Ten a year, please: an open carrier for a robot's radio and small electronics, on top of its frame. Datum: x right and y forward from the robot's middle, z up from the frame's top.

- Frame, 38 mm wide: M5 threads at x ±10, y −268, −215, 16.
- Payload deck: begins at y 31. Its load overhangs back to y 4 at z 17.
- Cables: a 16 mm grommet at x 0, y −130; two 4 mm leads rise behind the frame near x ±14, y −312, and run forward under a hood.
- Radio, 96 × 70 mm, centred at y −46: M3 threads in its underside at x ±41, y −71 and −21.
- Hood: M3 at x 0 and ±30, y −311; x ±32, y −250.
- Inertial unit: M3 at x ±17, y −166.
- Terminal block: M3 at x −30 and 4, y −108.

It gets splashed and knocked.

Many small units need threads at different heights, so I mill the tray from one 6061 block, 92 × 354 mm. It ends at y 30, 1 mm short of the deck, and at 14 mm high it passes 3 mm under the overhanging load.

A well leaves a 4 mm floor and a solid rim. The floor takes the frame screws, inertial unit, terminal block and grommet. The rim takes the hood. The well is 76 mm wide in its middle stretch and 52 mm elsewhere, which leaves solid metal under the radio's four screws. They come up from below, with their heads sunk flush.

The two front frame screws lie beyond the well, so each has an 11 mm pocket down to floor level.

For the tail leads, two 9 mm holes run in from the rear face and open into the well. A 6 mm slot under each lets the lead enter from below. The rim stays closed above the holes, so each lead's free end must be fed through from the rear into the well before any plug or fitting over 7 mm thick goes on it: the holes reach up to z 11, and the well's floor lies at z 4. The slots are open to the rear, so the lead then drops into its slot.

CAD program (build123d, mm):

```python
"""Tray."""

from functools import cache
from build123d import *

TRAY_RAIL, DECK_RAIL, RAIL_BOLT_Z = (-268, -215, 16), (50, 215, 268), 10
RISER_X = 130
RISER_D = 16
RAIL_W = 92
TRAY_FROM, TRAY_TO, TRAY_T, TRAY_FLOOR, TRAY_WELL = -324, 30, 14, 4, 76
KEYHOLE_X, KEYHOLE_Z, KEYHOLE_D, KEYHOLE_L = 14.5, 6.5, 9, 28
HOOD_SCREWS = [(-30, -311), (0, -311), (30, -311), (-32, -250), (32, -250)]
RADIO_Y = -46
RADIO_SCREWS = [(x, y) for x in (-41, 41) for y in (-25, 25)]
IMU_Y = -166
IMU_SCREWS = (-17, 17)
TERMINAL_Y = -108
TERMINAL_SCREWS = (-30, 4)
THREAD_PITCH = {2: 0.4, 3: 0.5, 4: 0.7, 5: 0.8, 6: 1, 8: 1.25, 12: 1.5}
TAP_DRILL = {2: 1.6, 3: 2.5, 4: 3.3, 5: 4.2, 6: 5, 8: 6.8, 12: 10.5}
CLEARANCE = {2: 2.4, 3: 3.4, 4: 4.5, 5: 5.5, 6: 6.6, 8: 9}
COUNTERBORE = {3: 6, 4: 7.5, 5: 9.5, 6: 11}
UP, DOWN = (Align.CENTER, Align.CENTER, Align.MIN), (Align.CENTER, Align.CENTER, Align.MAX)


def top(z, points):
    """Places on a face that looks along +Z."""
    return [Pos(x, y, z) for x, y in points]


def under(z, points):
    """Places on a face that looks along -Z."""
    return [Pos(x, y, z) * Rot(180, 0, 0) for x, y in points]


def facing(at, way):
    return Plane(at, z_dir=way).location


def drill(places, d, depth):
    with Locations(*places):
        Cylinder(d / 2, depth, align=DOWN, mode=Mode.SUBTRACT)


def tap(places, size, depth):
    drill(places, size, depth)
    drill(places, TAP_DRILL[size], depth + 3 * THREAD_PITCH[size])


def counterbore(places, size, depth, sunk):
    drill(places, CLEARANCE[size], depth)
    drill(places, COUNTERBORE[size], sunk)


TRAY_BOLTS, DECK_BOLTS = ([(s * RAIL_BOLT_Z, y) for y in rail for s in (-1, 1)] for rail in (TRAY_RAIL, DECK_RAIL))
TRAY_TAPS = [(x, IMU_Y) for x in IMU_SCREWS] + [(x, TERMINAL_Y) for x in TERMINAL_SCREWS]
RADIO_BOLTS = [(x, RADIO_Y + y) for x, y in RADIO_SCREWS]
TRAY_END_TAPS, TRAY_END_Z = (-41, 41), 9


def keyhole_slots():
    with BuildSketch() as face:
        with Locations((-KEYHOLE_X, TRAY_FROM), (KEYHOLE_X, TRAY_FROM)):
            SlotOverall(48, 6, rotation=90)
    return face.sketch


def tray_well():
    with BuildSketch() as face:
        with Locations((0, -163)):
            Rectangle(TRAY_WELL, 160)
        with Locations((0, -156)):
            Rectangle(52, 286)
        fillet(face.vertices(), 4.2)
    return face.sketch


@cache
def make_tray():
    well = tray_well()
    with BuildPart() as tray:
        with Locations((0, (TRAY_FROM + TRAY_TO) / 2)):
            Box(RAIL_W, TRAY_TO - TRAY_FROM, TRAY_T, align=UP)
        extrude(well.moved(Pos(0, 0, TRAY_FLOOR)), TRAY_T, dir=(0, 0, 1), mode=Mode.SUBTRACT)
        drill([facing((s * KEYHOLE_X, TRAY_FROM, KEYHOLE_Z), (0, -1, 0)) for s in (-1, 1)], KEYHOLE_D, KEYHOLE_L)
        with Locations(*[facing((s * KEYHOLE_X, TRAY_FROM + KEYHOLE_L, KEYHOLE_Z), (0, 1, 0)) for s in (-1, 1)]):
            Cone(KEYHOLE_D / 2, 0, 0.3 * KEYHOLE_D, align=UP, mode=Mode.SUBTRACT)
        extrude(keyhole_slots(), TRAY_FLOOR, mode=Mode.SUBTRACT)
        drill(top(TRAY_FLOOR, [(0, -RISER_X)]), RISER_D, TRAY_FLOOR)
        drill(top(TRAY_FLOOR, TRAY_BOLTS), CLEARANCE[5], TRAY_FLOOR)
        drill(top(TRAY_T, TRAY_BOLTS[-2:]), COUNTERBORE[6], TRAY_T - TRAY_FLOOR)
        tap(top(TRAY_FLOOR, TRAY_TAPS), 3, TRAY_FLOOR)
        tap(top(TRAY_T, HOOD_SCREWS), 3, 7)
        counterbore(under(0, RADIO_BOLTS), 3, TRAY_T, 3)
        tap([facing((x, TRAY_FROM, TRAY_END_Z), (0, -1, 0)) for x in TRAY_END_TAPS], 4, 6)
    return tray.part


result = make_tray()
```
